A hand screw used in three places on a dental articulator, twice to lock a joint and once to clamp the bite-height pin. One design must serve all three; users work it with wet, plastered fingers.

Joint lock, measured from the axis of a sliding plunger:
- M5 thread in aluminium, from 11 mm down to 2.9 mm.
- The tip enters a waist in the plunger, 3.4 mm wide and 3.6 mm across, and may take 225 N sideways.

Pin clamp, measured from the pin's axis:
- M5 thread from 10.8 mm inward.
- The tip bears on a flat 2.1 mm from the axis and 2.6 mm wide.
- The pin must carry 55 N along its length; friction is about 0.15 on each side.

Finger torque is 0.5 N m at most. Heads have room for 20 mm across. Yearly need: 12,000.

At 0.5 N m an M5 screw presses with roughly 0.5 / (0.2 × 0.005) = 500 N. With friction on both sides of the pin that holds 150 N, well over the 55 N needed.

The tip is a flat dog point 3 mm across and 1.5 mm long, which enters the 3.4 mm waist. Its edge is chamfered by 0.25 mm, so the 2.5 mm face sits within the pin's flat. Sideways, 225 N acting about 1.2 mm from the dog's root gives some 100 MPa, which brass stands.

The shank is 14.5 mm long, so the head stays over 5 mm clear of either boss and the tip always lands first. The head is 13 mm across with a straight knurl for wet fingers, and domed on top.

I turn it from drawn knurled rod in brass C360, so the knurl costs no operation, and nickel plate it against plaster. The thread stops 1.5 mm short of the head.

The part in CadQuery (millimetres):

```python
"""Thumbscrew."""

import math

import cadquery as cq

THUMB_D = 13
THUMB_H = 7
THUMB_DOME = 2.2
THUMB_SHANK = 14.5
DOG_D, DOG_LENGTH, DOG_EDGE = 3, 1.5, 0.25  # the thumbscrews' point
KNURL_TEETH, KNURL_DEPTH = 36, 0.2


def thumbscrew_blank():
    """M5, with its tip on the origin."""
    r, dog, top = THUMB_D / 2 + 0.05, DOG_D / 2, THUMB_SHANK + THUMB_H
    dome_r = (r**2 + THUMB_DOME**2) / (2 * THUMB_DOME)
    half = math.asin(r / dome_r) / 2
    dome_mid = (dome_r * math.sin(half), top + THUMB_DOME - dome_r * (1 - math.cos(half)))
    return (
        cq.Workplane("XZ")
        .polyline([(0, 0), (dog - DOG_EDGE, 0), (dog, DOG_EDGE), (dog, DOG_LENGTH), (2.5, DOG_LENGTH + 2.5 - dog),
                   (2.5, THUMB_SHANK), (r - 0.5, THUMB_SHANK), (r, THUMB_SHANK + 0.5), (r, top)])
        .threePointArc(dome_mid, (0, top + THUMB_DOME))
        .close()
        .revolve(360, (0, 0, 0), (0, 1, 0))
    )


def knurl():
    """The corners of the straight knurl, crest and root in turn."""
    points = []
    for k in range(2 * KNURL_TEETH):
        radius = THUMB_D / 2 - KNURL_DEPTH * (k % 2)
        angle = math.radians((k + 0.5) * 180 / KNURL_TEETH)
        points.append((radius * math.cos(angle), radius * math.sin(angle)))
    return points


result = thumbscrew_blank().intersect(
    cq.Workplane("XY").polyline(knurl()).close().extrude(30, both=True)
)
```
